- Needed: 200,000 a year, one for each small drone. It is the bed that a battery slides into from the rear, and the way for the motor leads into the body.
- Datum in mm: x from the centre line, y forward of the rotor square's middle, z from the floor.
- Battery: 26.2 wide, underside at z = 14.5, from y = -23 to 18. Its connector rises from the board at the front, 11 wide, from y = 19 to 21.5.
- Main board: z = 12.2 to 13.0. Screws at (±7.7, 20.2) go up through it into frame pillars that end at z = 14.2. Locating holes of 1.4 at (±6.3, -18.6).
- Motor plugs are pressed up into the board at (±7.2, -0.4) and (±8, -8.4), while a dummy battery lies in the bay.
- Leads: four of 0.65 a side, entering at x = 20, y = -9.5 to -4.3, below z = 12.1.
- Side covers stand on it at z = 19, out to x = ±16.3 at y = -7.
- A button passes its left wall at y = -13.9, 3.6 wide, with its top at z = 11.95. The wall above the opening keeps the button's lug in.
- Frame: the rear face of its front truss runs along y = 11.6 + 0.75 |x|, and is open for the board out to x = ±10.3. Two rear bosses of 3.1 at (±10.8, -20) reach from z = 14.5 down to 11.2.
- Belly: four props carry the floor's rim at z = 13.8, from x = ±12.2 to ±13.05, at y = 1 to 4 and 13 to 16.
- Rubber pads 1 thick lie on the board round its locating holes, squeezed to 0.8 by the bay.
- Load: 5.6 N from the 15 g battery in a 20 N landing.

The battery slides here often, so I mould it in PA6, which wears well and stays tough at 0.7 mm.

The side walls leave the pack 0.16 mm a side at the floor and 0.2 mm at the top. Under it only the rim of a floor is kept, since the middle would add weight and take height from the board's parts. The front is open for the connector, and a bar across it ties the two sides.

Two short posts stand between pillars and board, so the same two screws hold bay and board. At the rear, 1.3 mm pins enter the board's holes. Four ribs, 1.2 mm wide, reach in over the motor plugs and stop 0.05 mm above the board. The dummy battery backs them, so the board can hardly bow when a plug is pressed in.

On each side a hollow wing covers the leads from the waist inward. Its flat top at z = 19 is the covers' seat.

All this opens up and down: the cavity forms the battery's bed, the core the board's room and the ducts. No slide is needed.

Under the floor the side walls' inner faces turn to lean 0.6° the core's way, from x = 13.25 under the floor to 13.29 at z = 10.7. With one lean from top to bottom they would be an undercut of 0.03 mm there. The duct's face beside the battery leans 0.6° too, from 13.94 at its ceiling to 13.88 at z = 13, since an upright face would drag on the core.

The model, in CadQuery:

```python
"""Battery bay."""

import math
import cadquery as cq

DRAFT = 0.6
APEX, SWEEP, TRUSS_T, TRUSS_BASE = 12.4, 0.75, 1.5, 5
WAIST_Y = -7
ROOF = 23.8
SEAM = 19  # where the side covers stand on the battery bay
ARCH_UNDER = [(20, 17), (16.5, SEAM), (16.35, 24.4, 1.6), (14.2, 27.7, 1.6), (9.55, 29.45), (9.45, ROOF)]
FLOOR = 14.5
NOTCH_W = 10.3  # the front truss is open this far to each side, for the main board
CLEARANCE = 1.6
BOSS_D = 3.1
BOARD_SCREW = (7.7, 20.2)
BOARD_PIN = (6.3, -18.6)
PILLAR_Z = 14.2
GAP = 0.1
SKIRT = 10.7
WING = [(12.5, -10.6), (21.2, -9.1), (19.75, WAIST_Y), (20.7, -4.8), (12.5, -3.4)]
BUTTON_Y = -13.9
BUTTON_W = 3.6
PACK_W = 26.2
CONNECTOR_W = 11
BAY_WALL, BAY_FRONT, BAY_BAR = 0.7, 18.1, (21.7, 22.7)  # where the floor ends, and the bar that ties the bay's sides ahead of the header
BOARD_T = 0.8
BOARD_Z = 12.2
MOTOR_SOCKETS = [(-7.2, -0.4, 0), (7.2, -0.4, 0), (8, -8.4, 90), (-8, -8.4, -90)]  # x, y, turn; at 0 the leads leave toward -y
BOARD_TOP = BOARD_Z + BOARD_T
BAY_INNER = PACK_W / 2 + 0.12


def slope(degrees):
    return math.tan(math.radians(degrees))


def outline(points, z, radius=0, grow=0):
    """A level outline with rounded corners, grown or shrunk all round. Its points run counterclockwise."""
    corners = []
    for a, b, c in zip([points[-1], *points], points, [*points[1:], points[0]]):
        u = cq.Vector(b[0] - a[0], b[1] - a[1]).normalized()
        v = cq.Vector(c[0] - b[0], c[1] - b[1]).normalized()
        shift = grow / (1 + u.dot(v))
        corners.append(cq.Vector(b[0] + (u.y + v.y) * shift, b[1] - (u.x + v.x) * shift, z))
    wire = cq.Wire.makePolygon(corners, close=True)
    return wire.fillet2D(radius, wire.Vertices()) if radius else wire


def prism(start, end, points):
    """An upright prism."""
    return cq.Workplane("XY", origin=(0, 0, start)).polyline(points).close().extrude(end - start)


def drafted(points, bottom, top, angle=DRAFT, radius=0):
    """An upright prism whose sides lean in toward its top."""
    lean = abs(top - bottom) * slope(angle)
    wires = [outline(points, bottom, radius), outline(points, top, radius, -lean)]
    return cq.Workplane(obj=cq.Solid.makeLoft(wires, True))


def rectangle(u0, u1, v0, v1):
    return [(u0, v0), (u1, v0), (u1, v1), (u0, v1)]


def post(x, y, bottom, top, d, angle=1):
    """A round boss or hole, narrowing from its bottom toward its top; either may be the higher one."""
    tall = abs(top - bottom)
    way = cq.Vector(0, 0, 1 if top > bottom else -1)
    return cq.Workplane(obj=cq.Solid.makeCone(d / 2, d / 2 - tall * slope(angle), tall, cq.Vector(x, y, bottom), way))


def truss_y(x, side=0, z=TRUSS_BASE):
    """|y| on a front or rear truss: side 1 is its outer face, -1 its inner face."""
    return APEX + SWEEP * x + side * (TRUSS_T / 2 - (z - TRUSS_BASE) * slope(DRAFT)) * math.hypot(1, SWEEP)


def duct_roof(wall=0):
    """All that lies under the duct's roof, or with wall under its ceiling."""
    points = [(10, 5), (25, 5), (25, 14.2 - wall), (ARCH_UNDER[1][0], SEAM - wall), (10, SEAM - wall)]
    return cq.Workplane("XZ").polyline(points).close().extrude(15)


def wing_duct(wall=0):
    """The hollow wing that leads the motor wires from the waist into the body."""
    (x0, y0), (x1, y1), _, (x2, y2), (x3, y3) = WING
    plan = [(x0, y0 + wall), (x1 + 3 * wall, y1 + wall), *([] if wall else [WING[2]]), (x2 + 3 * wall, y2 - wall), (x3, y3 - wall)]
    return drafted(plan, SKIRT - wall, SEAM).intersect(duct_roof(wall))


def make_battery_bay():
    inner, outer, under_z = BAY_INNER, PACK_W / 2 + 0.15 + BAY_WALL, FLOOR - BAY_WALL
    front = lambda x: truss_y(x, -1, 11) - 0.15
    x, y = BOARD_SCREW

    turn = under_z + 0.1  # from here the walls' inner faces widen upward for the cavity, and downward for the core
    plan = lambda x: [(x, -21.3 - 0.36 * (x - inner)), (outer + 0.1, -21.6), (outer + 0.1, front(outer)), (x, front(x))]
    rows = [(SKIRT, inner + 2 * (turn - SKIRT) * slope(DRAFT)), (turn, inner), (SEAM, inner)]
    wires = [outline(plan(at), z, grow=(SKIRT - z) * slope(DRAFT)) for z, at in rows]
    half = cq.Workplane(obj=cq.Solid.makeLoft(wires, True))

    slot = CONNECTOR_W / 2 + 0.5  # the header rises through here
    half = half.union(prism(under_z, FLOOR, [(0, -20.4), (8.9, -20.4), (8.9, -17.8), (outer - 0.2, -17.8), (outer - 0.2, BAY_FRONT), (slot, BAY_FRONT), (slot, 14), (0, 14)]))
    opening = prism(under_z - 1, FLOOR + 1, [(-2, -15.3), (6, -15.3), (11, -12.6), (11, 15.6), (-2, 15.6)])
    half = half.cut(opening.edges("|Z").fillet(1))
    half = half.union(prism(PILLAR_Z - BAY_WALL, PILLAR_Z, [(slot, BAY_FRONT - 1), (NOTCH_W - 0.3, BAY_FRONT - 1), (NOTCH_W - 0.3, BAY_BAR[1]), (0, BAY_BAR[1]), (0, BAY_BAR[0]), (slot, BAY_BAR[0])]))
    half = half.union(post(x, y, PILLAR_Z - 0.1, BOARD_TOP, BOSS_D - 0.1))
    half = half.cut(post(x, y, BOARD_Z, FLOOR, CLEARANCE + 0.05, 0.3))
    for sx, sy, _ in MOTOR_SOCKETS[1:3]:  # ribs back the board where the motors' plugs are pressed in
        half = half.union(drafted(rectangle(sx - 0.6, inner + 0.3, sy - 0.6, sy + 0.6), FLOOR, BOARD_TOP + 0.05, 1, 0.3))
    half = half.union(post(*BOARD_PIN, under_z + 0.1, BOARD_Z - 0.5, 1.3))

    half = half.union(wing_duct().intersect(prism(0, 30, rectangle(outer - 0.2, 30, -20, 10))))
    half = half.cut(wing_duct(BAY_WALL).intersect(drafted(rectangle(outer - 0.1, 30, -20, 10), SKIRT - 1, SEAM)))  # its face beside the battery leans for the core
    half = half.cut(prism(5, BOARD_TOP, rectangle(12.5, outer + 0.1, WING[0][1] + 1, WING[-1][1] - 1)))

    bay = half.mirror("YZ", union=True)
    return bay.cut(prism(5, BOARD_Z - 0.15, rectangle(-16, -12, BUTTON_Y - BUTTON_W / 2 - GAP, BUTTON_Y + BUTTON_W / 2 + GAP)))


result = make_battery_bay()
```
